- Carries a toy's wheel on either end and takes the drive from a slipping clutch. 60,000 a year, indoors.
- Datum: middle of the housing; x along the shaft, mm.
- Housing: side walls from ±8.5 to ±10, bores 3.12. A stop rib faces the shaft at x 2.7, with a 3.4 hole.
- Ratchet: bore 4.16, its back at x 1.8, reaching to x -2. The spring pushes it toward +x with 11 N, and it must not turn on the shaft.
- Spring's far end: M4 washer (bore 4.3), outer face at x -7, held by a DIN 6799 clip, size 3.2.
- Wheel adapters: D-bores for a 3 mm shaft, 2.5 across the flat, from ±10.6 to ±18.
- Loads: 50 N along the shaft either way; 45 N across it at x ±24.5; about 55 mN m.

The clutch parts go on from one end, so the diameters rise in steps toward the stop: a 3 mm journal, a 4 mm barrel, a 4.2 mm knurled seat and a 6 mm collar. Heading forms these steps from wire with no turning, which suits 60,000 a year. The knurl and the clip's groove are rolled, and the flats milled.

The collar, from x 1.8 to 2.6, backs the ratchet on one side and meets the stop rib on the other. For a push the other way, the barrel's shoulder at x -8.4 meets the side wall. Both have 0.1 mm of play.

A flat 7.6 mm long at each end lets the wheel go on either side. It starts at 10.4 mm, just outside the wall, and there the shaft is weakest: 45 N x 14.1 mm = 635 N mm on a section modulus of 2.0 mm³ gives about 320 MPa. Cold-worked C10C should carry that with little to spare, so it must be tested. Nickel plating keeps rust off.

CAD program (FreeCAD, mm):

```python
"""Output shaft."""

import FreeCAD as App
import Part
from FreeCAD import Vector

LEAD_IN = 0.3
SIDES = (1, -1)
WALL = 1.5
UNIT_X = 10
UNIT_ROOM_X = UNIT_X - WALL
END_PLAY = 0.1
SHAFT_D = 3
SHAFT_L = 36
SHAFT_END = 0.3
FLAT = 2.5
FLAT_L = 7.6
COLLAR_X, COLLAR_D, COLLAR_T, KNURL_D, KNURL_L, BARREL_D = 2.6, 6, 0.8, 4.2, 3.6, 4
RATCHET_X, BARREL_X = COLLAR_X - COLLAR_T, END_PLAY - UNIT_ROOM_X
CLUTCH_X = 2.2
CLUTCH_L = 3.3
CLUTCH_SPRING_L = 5.1
WASHER_T = 0.8
CLIP_GROOVE_D = 3.2
CLIP_T = 0.6
CLIP_GROOVE_W = 0.65
WASHER_X = CLUTCH_X - CLUTCH_L - CLUTCH_SPRING_L
CLIP_X = WASHER_X - WASHER_T
CLIP_GROOVE_X = (CLIP_X - CLIP_T, CLIP_X - CLIP_T + CLIP_GROOVE_W)


def shaft_outline():
    """The headed shaft as (x, radius), from -x on: journal, barrel with its clip groove, knurled seat, collar, journal."""
    r, end, seat = SHAFT_D / 2, SHAFT_L / 2, RATCHET_X - KNURL_L
    g0, g1 = CLIP_GROOVE_X
    return [(-end, r - SHAFT_END), (SHAFT_END - end, r), (BARREL_X, r), (BARREL_X, BARREL_D / 2),
            (g0, BARREL_D / 2), (g0, CLIP_GROOVE_D / 2), (g1, CLIP_GROOVE_D / 2), (g1, BARREL_D / 2),
            (seat - LEAD_IN, BARREL_D / 2), (seat, KNURL_D / 2),
            (RATCHET_X, KNURL_D / 2), (RATCHET_X, COLLAR_D / 2), (COLLAR_X - 0.2, COLLAR_D / 2), (COLLAR_X, COLLAR_D / 2 - 0.2), (COLLAR_X, r), (end - SHAFT_END, r), (end, r - SHAFT_END)]


def make_output_shaft():
    """Along x, with a flat at each end, so that one unit serves on the left and on the right."""
    axis = Vector(1, 0, 0)
    points = shaft_outline()
    pieces = []
    for (x0, r0), (x1, r1) in zip(points, points[1:]):
        if x0 == x1:
            continue
        if r0 == r1:
            pieces.append(Part.makeCylinder(r0, x1 - x0, Vector(x0, 0, 0), axis))
        else:
            pieces.append(Part.makeCone(r0, r1, x1 - x0, Vector(x0, 0, 0), axis))
    shaft = pieces[0].multiFuse(pieces[1:])
    for side in SIDES:
        x = min(side * (SHAFT_L / 2 - FLAT_L), side * SHAFT_L / 2)
        shaft = shaft.cut(Part.makeBox(FLAT_L, 2 * SHAFT_D, SHAFT_D, Vector(x, -SHAFT_D, FLAT - SHAFT_D / 2)))
    return shaft


result = make_output_shaft()
Part.show(result)
```
